During launch, folded panels on both sides of a satellite's corner are bolted down to release nuts, and this fitting carries up to two such nuts on the corner's flat, which is 76 mm wide. Taking the middle of that flat as datum, the nuts' axes lie in one plane across the corner, lean 60° to either side of straight out, and cross 21.6 mm above the flat; each nut is 24 mm across and 36 tall, has an M10 stud 10 mm long, and must seat 21.2 mm from the crossing. Each can pass 740 N along the corner at its tip, and 525 fittings are made a year.

Everything follows from two seats that must be square to the nuts' axes. A solid block with two sloping flanks gives both in one profile, so it is milled from 6061-T6 bar standing on its end, and the threads are made in a jig.

The block is 66 mm wide at its foot, inside the 76 mm flat, and 44 mm high. The flanks rise from 6.8 mm to the top and hold the whole 24 mm face of each nut. The M10 threads are 11 mm deep, enough for the 10 mm studs, and stop short of each other inside.

Two M5 screws go straight down through the full height, 44 mm apart along the corner. They straddle the nuts' threads, and that spacing resists the tipping from a load at the nut's tip. The block is 64 mm long to hold them. It is symmetrical, so the same piece serves stations with one nut or two.

CAD program (build123d, mm):

```python
"""Hold-down saddle."""

import math
from build123d import *

CORNER = 498
HOLD, HOLD_SCREWS, NUT = (66, 64, 44), [(0, -22), (0, 22)], (24, 36)  # a saddle takes a separation nut for the array or wing on each side
ARRAY_W = 860
ARRAY_T = 37.5
ARRAY_SKIN = 1
ARRAY_LAYER = 0.5
ARRAY_BACK = 1
RAIL_H = ARRAY_T - ARRAY_SKIN - ARRAY_LAYER - ARRAY_BACK
CUP_OUT = 20
CUP_ENDS = (-54, 32)
HINGE_R = 325
HINGE_IN_ARRAY = (7, 65)
NIP = 0.02
PITCH = {2.5: 0.45, 3: 0.5, 4: 0.7, 5: 0.8, 6: 1, 8: 1.25, 10: 1.5, 12: 1.75, 16: 2}
CLEAR = {2.5: 2.9, 3: 3.4, 4: 4.5, 5: 5.5, 6: 6.6, 8: 9}
UP = (0, 0, 1)
ON_BASE = (Align.CENTER, Align.CENTER, Align.MIN)
COS30 = math.cos(math.radians(30))


def level(points, z):
    return [(x, y, z) for x, y in points]


def outline(points, radius=0, plane=Plane.XY):
    with BuildSketch(plane) as sketch:
        turn = sum(a[0] * b[1] - a[1] * b[0] for a, b in zip(points, points[1:] + points[:1]))
        Polygon(*(points if turn > 0 else points[::-1]), align=None)
        if radius:
            fillet(sketch.vertices(), radius)
    return sketch.sketch


def drill(spots, way, d, depth):
    with Locations(*[Plane(spot, z_dir=way) for spot in spots]):
        Cylinder(d / 2, depth, align=ON_BASE, mode=Mode.SUBTRACT)


def tap(spots, way, size, depth):
    """Blind threads, with the tap drill two pitches deeper."""
    drill(spots, way, size, depth)
    drill(spots, way, size - PITCH[size], depth + 2 * PITCH[size])


HOLD_X = ARRAY_W / 2 + CUP_OUT  # the hold-downs' axes lie square to the faces, and cross over the corner
HOLD_CROSS = HOLD_X / COS30 - CORNER
STOWED_RAIL = HINGE_R + HINGE_IN_ARRAY[1] - ARRAY_SKIN - ARRAY_LAYER - RAIL_H / 2
NUT_FOOT = STOWED_RAIL + CUP_ENDS[0] - HOLD_X / COS30 / 2 - NUT[1] - NIP


def nut_frame(hand):
    return Pos(0, 0, HOLD_CROSS) * Rot(0, 60 * hand, 0) * Pos(0, 0, NUT_FOOT)


def flank(z):
    return (NUT_FOOT - (z - HOLD_CROSS) / 2) / COS30, z
half = [(HOLD[0] / 2, 0), (HOLD[0] / 2, HOLD_CROSS + 2 * (NUT_FOOT - HOLD[0] / 2 * COS30)), flank(HOLD[2])]
with BuildPart() as piece:
    extrude(outline(half + [(-x, z) for x, z in half[::-1]], plane=Plane.XZ), HOLD[1] / 2, both=True)
    drill(level(HOLD_SCREWS, 0), UP, CLEAR[5], HOLD[2])
    for hand in (-1, 1):
        tap([nut_frame(hand).position], (-hand * COS30, 0, -0.5), 10, 11)

result = piece.part
```
